A camera mount hangs below two rails of a drone. Its flat aluminium plate must stay 8 mm below the feet of the rail clamps, and something has to fill that gap at each screw.

- Eight places; one M3 screw runs up through each, from the plate into the clamp.
- The clamp's foot is 27 × 14 mm, with its screws 10 mm either side of the middle. Its two 14 mm edges are rounded to 1 mm, so the flat is 25 mm long.
- All eight screws together carry 2.5 kg, with 3 g in a landing. Tightening puts about 1 kN on each.
- The pieces are slipped in from the side once the mount is held up in place.
- 8,000 a year, at the lowest cost that works.

The load that counts is the screw's own: 74 N of landing load over eight places is small beside 1 kN of tightening. A short tube takes that in plain compression.

I saw it from stock brass tube, 6 mm outside and 4 mm inside. Its ring of 15.7 mm² sees 1,000 / 15.7 = 64 MPa, which brass stands without settling. The length is 8 mm, cut square, because it alone sets the height of the mount.

A 4 mm bore is loose on an M3 screw, and that helps here: the spacer is pushed in from the side and the screw then finds its way through from below. At 6 mm across it still stays within the clamp's outline, 0.5 mm from the edge, though its rim overhangs the foot's flat by 0.5 mm. If it also sits 0.5 mm outward on the loose screw, the clamp's 3.4 mm hole takes a sliver of the ring as well, and 12.2 mm² still bears on the flat: 1,000 / 12.2 = 82 MPa, which brass stands too. Brass saws cleanly and needs no coating, so tumbling finishes it.

The part in CadQuery (millimetres):

```python
"""Mount spacer."""

import cadquery as cq

DECK_Z = 349
PLATE_T = 2
UNDER_Z = DECK_Z - PLATE_T
CLAMP_FOOT = 11
RAIL_Z = UNDER_Z - CLAMP_FOOT
PAN_Z = 301
DAMPER_GAP = 14
MOUNT_Z = PAN_Z + DAMPER_GAP
SPACER_L = RAIL_Z - CLAMP_FOOT - MOUNT_Z - PLATE_T

d = 6
bore = 4
length = SPACER_L

result = cq.Workplane("XY").circle(d / 2).circle(bore / 2).extrude(length)
```
